The deck closes the top of a serving robot's base and carries the mast of its upper body. Datum: the middle of the base at the deck's underside, x forward, y to the left.

- It lies on the top edges of two 8 mm side plates, centred on y ±191 mm, each with M4 threads at x ±45 and ±118.
- Two mast feet stand on it, from x −80 to 48 and from y ±20 to ±66, with M8 bolts at x −66 and 34, y ±50.
- A wiring bundle rises at x −88, y 0, through a grommet for a 30 mm hole.
- The hood leaves room to x ±145 and y ±196.

The mast brings 15 kg and a moment of up to 30 N m about y. Indoor use. We need 10 a year.

The deck must span 382 mm between the side plates and hold a mast that rocks fore and aft. A flat plate does that with no joints, so I cut it by laser from 5 mm 5052 sheet, 264 × 390 mm.

The moment puts 30 / 0.1 = 300 N on each row of bolts and the weight 74 N, together 187 N a side. Two windows, 136 × 96 mm with 20 mm corners, take out 0.34 kg. They leave a front strip 58 mm wide. If that strip took a whole row, its bending at the window's inner end would be 187 N × 117 mm / 242 mm³ = 90 MPa, against a yield near 190 MPa.

The windows start 74 mm from the middle, so both feet stand on solid plate. The M4 holes have only 1.75 mm of metal outside them, so they are drilled after cutting. M8 holes are 9 mm.

The part in build123d (millimetres):

```python
"""Deck."""

from build123d import *

SIDES = RIGHT, LEFT = -1, 1
LOW = (Align.CENTER, Align.CENTER, Align.MIN)
CUT = Mode.SUBTRACT
CLEAR = {3: 3.4, 4: 4.5, 5: 5.5, 6: 6.6, 8: 9}
BASE_Y = 195
SIDE_T = 8
DECK_T = 5
DECK_X = 132
SIDE_Y = BASE_Y - SIDE_T / 2
DECK_SCREW_X = (-118, -45, 45, 118)
GROMMET_X = -88
GROMMET_D = 30
DECK_WINDOWS, DECK_WINDOW = [(6, s * 122) for s in SIDES], (136, 96)
FOOT_X = -16
FOOT_SQUARE = 100


def rod(d, z0, z1, at=((0, 0),), mode=Mode.ADD):
    with Locations(*[(x, y, min(z0, z1)) for x, y in at]):
        Cylinder(d / 2, abs(z1 - z0), align=LOW, mode=mode)


def bore(d, z0, z1, at=((0, 0),)):
    rod(d, z0, z1, at, CUT)


DECK_SCREWS = [(x, s * SIDE_Y) for x in DECK_SCREW_X for s in SIDES]
FOOT_SCREWS = [(FOOT_X + a * FOOT_SQUARE / 2, b * FOOT_SQUARE / 2) for b in SIDES for a in SIDES]

with BuildPart() as deck:
    with BuildSketch():
        RectangleRounded(2 * DECK_X, 2 * BASE_Y, 4)
        with Locations(*DECK_WINDOWS):
            RectangleRounded(*DECK_WINDOW, 20, mode=CUT)
    extrude(amount=DECK_T)
    bore(CLEAR[4], 0, DECK_T, DECK_SCREWS)
    bore(CLEAR[8], 0, DECK_T, FOOT_SCREWS)
    bore(GROMMET_D, 0, DECK_T, [(GROMMET_X, 0)])

result = deck.part
```
